This part joins a robot's wrist to its forearm and holds the roll reducer. Distances x run from the wrist centre toward the elbow.

- **Forearm:** face at x 285, with a bore of 148 mm, 5 mm deep, and eight M6 threads on a 163 mm circle.
- **Reducer:** fitted from the elbow side. Its flange, 138 mm across and 8 mm thick, seats at x 264, with eight M5 screws on a 125 mm circle. Its 113 mm spigot runs forward to x 223.
- **Fork:** turns with its rear face at x 222. A gauge holder on it sweeps round at 81 mm radius, as far as x 249.
- **Zero pin:** on top at x 240, its face at 77 mm radius. The head is 9 mm across and 3 mm high, the pressed shank 6 mm across and 5 mm long.

The wrist puts 304 N m of twist and about 115 N m of bending through it. Welding-shop dirt. 1,000 a year.

Forearm bore and reducer seat must be coaxial, so I make a plain ring that can be turned all over. A gravity die-casting in A356 gives a blank close to size and keeps weight off the arm.

The reducer drops in from behind, into a 139 mm room, against a ring 16 mm thick. That depth takes M5 threads of 10 mm. A spigot 4 mm long centres the housing in the forearm.

The rear flange is 176 mm across and 12 mm thick. Eight M6 screws at about 9.5 kN each hold 8 × 9,500 × 0.15 × 0.0815 = 930 N m by friction, three times the twist.

The body's outside radius is 75 mm, 6 mm inside the gauge holder's sweep. It ends at x 224, 2 mm from the turning fork. The front wall is 10 mm thick, so the pin's hole leaves 3.5 mm beneath it and doesn't break through.

The part in CadQuery (millimetres):

```python
"""Wrist housing. The distances x above run along z here, from the wrist centre toward the elbow; +y is up."""

import cadquery as cq

FOREARM = 670
LEAD_IN = 0.5
PITCH = {3: 0.5, 4: 0.7, 5: 0.8, 6: 1, 8: 1.25, 10: 1.5, 12: 1.75, 20: 2.5}
CLEAR = {3: 3.4, 4: 4.5, 5: 5.5, 6: 6.6, 8: 9, 10: 11, 12: 13.5, 20: 22}
NOTCH_HEAD = (9, 3)
NOTCH_SHANK = (6, 5)
NOTCH_FACE = 12
A4_GEAR = {"flange": 138, "pilot": 113, "circle": 125, "out": 45}
WAVE_SCREWS = 8
PILOT_DEPTH = 4
ARM_FRONT = -385
WRIST_BACK, WRIST_R, WRIST_FLANGE_R, WRIST_FLANGE_T, WRIST_CIRCLE, WRIST_SPIGOT = FOREARM + ARM_FRONT, 75, 88, 12, 163, 148
FORK_ROOT = 222
HUB_DEPTH = 3
SPIGOT_PLAY = 0.12
A4_SEAT = FORK_ROOT - HUB_DEPTH + A4_GEAR["out"]
A4_GAUGE = (77, 240)


def wrist_housing_profile():
    spigot, seat, room = (WRIST_SPIGOT - SPIGOT_PLAY) / 2, A4_GEAR["pilot"] / 2, A4_GEAR["flange"] / 2 + 0.5
    front, shoulder, back = FORK_ROOT + 2, WRIST_BACK - WRIST_FLANGE_T, WRIST_BACK + PILOT_DEPTH
    return [(WRIST_R - 10, front), (WRIST_R - 2, front), (WRIST_R, front + 2), (WRIST_R, shoulder), (WRIST_FLANGE_R - 1, shoulder), (WRIST_FLANGE_R, shoulder + 1),
            (WRIST_FLANGE_R, WRIST_BACK), (spigot, WRIST_BACK), (spigot, back - LEAD_IN), (spigot - LEAD_IN, back), (room, back), (room, A4_SEAT),
            (seat + LEAD_IN, A4_SEAT), (seat, A4_SEAT - LEAD_IN), (seat, A4_SEAT - 16), (WRIST_R - 10, A4_SEAT - 16)]


housing = cq.Workplane("XZ").polyline(wrist_housing_profile()).close().revolve(360, (0, 0, 0), (0, 1, 0))

# case screws: a tapped hole is drilled three pitches past its thread
case_screws = cq.Workplane("XY", origin=(0, 0, A4_SEAT)).polarArray(A4_GEAR["circle"] / 2, 22.5, 360, WAVE_SCREWS)
housing = housing.cut(case_screws.circle(5 / 2).extrude(-10))
housing = housing.cut(case_screws.circle((5 - PITCH[5]) / 2).extrude(-10 - 3 * PITCH[5]))

# arm screws
housing = housing.cut(
    cq.Workplane("XY", origin=(0, 0, WRIST_BACK))
    .polarArray(WRIST_CIRCLE / 2, 22.5, 360, 8)
    .circle(CLEAR[6] / 2)
    .extrude(-WRIST_FLANGE_T)
)

# A4 notch face and notch
notch = cq.Workplane("ZX", origin=(0, *A4_GAUGE))
housing = housing.cut(notch.circle(NOTCH_FACE / 2).extrude(-NOTCH_HEAD[1]))
housing = housing.cut(notch.circle(NOTCH_SHANK[0] / 2).extrude(-NOTCH_HEAD[1] - NOTCH_SHANK[1] - 0.5))

result = housing
```
